Two copper rings spread 44.4 V to six arms inside a drone's hub, and one part must hold them and the arms' sockets clear of the aluminium plate below. From the centre of the plate's top face, the plus ring's underside lies 14.5 mm up, with fixing holes on a 36 mm radius; the minus ring's insulating sheet lies 18.5 mm up, with holes on 22 mm. Both sets are at 30, 150, 210 and 330°. The sockets stand every 60° from 0°, between radii of 64 and 85 mm, 10 mm wide and 21 high, centred 24 mm up; arms are plugged in and pulled out by hand. The plate is 3 mm thick and has a 26 mm centre hole and three 3.4 mm holes at a 75 mm radius, at 0, 120 and 240°. Yearly need: 50.

The carrier must insulate, and it has seats at several heights, so I print it in PA12 as one piece. The heights then can't drift apart through stacked spacers.

A 2.5 mm disc lies on the plate and sends out six spokes. Each has an upright rib, 3 mm wide and 10 high, which keeps it stiff when a plug is pulled. At its end a cradle holds the lower half of the socket, so the socket drops in from above with its leads on.

Eight posts of 7.5 mm carry the rings, four at each height. Their 2.3 mm pilot holes are 11 mm deep and take thread-forming screws, so no inserts are needed.

A 25.4 mm spigot centres the carrier in the plate. Three short bosses over the plate's outer holes take screws from below.

The model, in build123d:

```python
"""Bus carrier. The origin lies 23.5 mm above the centre of the plate's top face."""

import math
from build123d import *

ARMS = 6
PRINT_GLUE = 0.2  # bond line in a printed socket, on the diameter
PILOT = {2.2: 1.7, 2.9: 2.3}
PLATE_T, HUB_GAP = 3, 47
HUB_IN = HUB_GAP / 2
BUS_T = 4
BUS_PLUS_Z = -9
INSULATOR_T = 1
BUS_MINUS_Z = BUS_PLUS_Z + BUS_T + INSULATOR_T
PLUS_R = 36
MINUS_R = 22
RING_WIDTH = 12
BUS_BASE_T, BUS_POST_D, BUS_POST_ANGLES, BUS_RIB_W, BUS_RIB_H, CRADLE_WALL, CARRIER_SCREW_R = 2.5, 7.5, (30, 150, 210, 330), 3, 10, 2, 75
ARM_LUG = (21, 6)
BRANCH_R = 64
BRANCH_SIZE = (21, 10, 21)
BRANCH_Z = (BUS_MINUS_Z + BUS_PLUS_Z + ARM_LUG[1]) / 2 + BUS_T
CARRIER_PILOT_D = 26
BASE = (Align.CENTER, Align.CENTER, Align.MIN)
HANG = (Align.CENTER, Align.CENTER, Align.MAX)


def turn(point, angle):
    """A point of the plan, turned about the origin."""
    c, s = math.cos(math.radians(angle)), math.sin(math.radians(angle))
    return (point[0] * c - point[1] * s, point[0] * s + point[1] * c)


def around(points, start=0, count=ARMS):
    return [turn(p, start + 360 / count * k) for k in range(count) for p in points]


CARRIER_SCREWS = around([(CARRIER_SCREW_R, 0)], count=3)
MINUS_POSTS, PLUS_POSTS = [[turn((r, 0), angle) for angle in BUS_POST_ANGLES] for r in (MINUS_R, PLUS_R)]

length, width, height = BRANCH_SIZE
spoke = BRANCH_R + length - MINUS_R
with BuildPart() as carrier:
    with Locations((0, 0, -HUB_IN)):
        Cylinder(PLUS_R + RING_WIDTH / 2, BUS_BASE_T, align=BASE)
        Cylinder(CARRIER_PILOT_D / 2 - 0.3, PLATE_T, align=HANG)
        with PolarLocations(MINUS_R + spoke / 2, ARMS):  # ribbed spokes
            Box(spoke, width, BUS_BASE_T, align=BASE)
            Box(spoke, BUS_RIB_W, BUS_RIB_H, align=BASE)
    Hole(CARRIER_PILOT_D / 2 - 2)
    with Locations((0, 0, BRANCH_Z)), PolarLocations(BRANCH_R + length / 2, ARMS):  # cradles for the arms' sockets
        Box(length, BUS_RIB_W, BRANCH_Z + HUB_IN, align=HANG)
        Box(length, width + 2 * CRADLE_WALL, height / 2 + CRADLE_WALL, align=HANG)
        Box(length, width + PRINT_GLUE, height, mode=Mode.SUBTRACT)
    with Locations(*[(x, y, -HUB_IN) for x, y in CARRIER_SCREWS]):
        Cylinder(BUS_POST_D / 2, BUS_RIB_H, align=BASE)
        Cylinder(PILOT[2.9] / 2, BUS_RIB_H - CRADLE_WALL, align=BASE, mode=Mode.SUBTRACT)
    for posts, top in ((MINUS_POSTS, BUS_MINUS_Z - INSULATOR_T), (PLUS_POSTS, BUS_PLUS_Z)):
        with Locations(*[(x, y, top) for x, y in posts]):
            Cylinder(BUS_POST_D / 2, top + HUB_IN, align=HANG)
            Cylinder(PILOT[2.9] / 2, BUS_RIB_H + 1, align=HANG, mode=Mode.SUBTRACT)

result = carrier.part
```
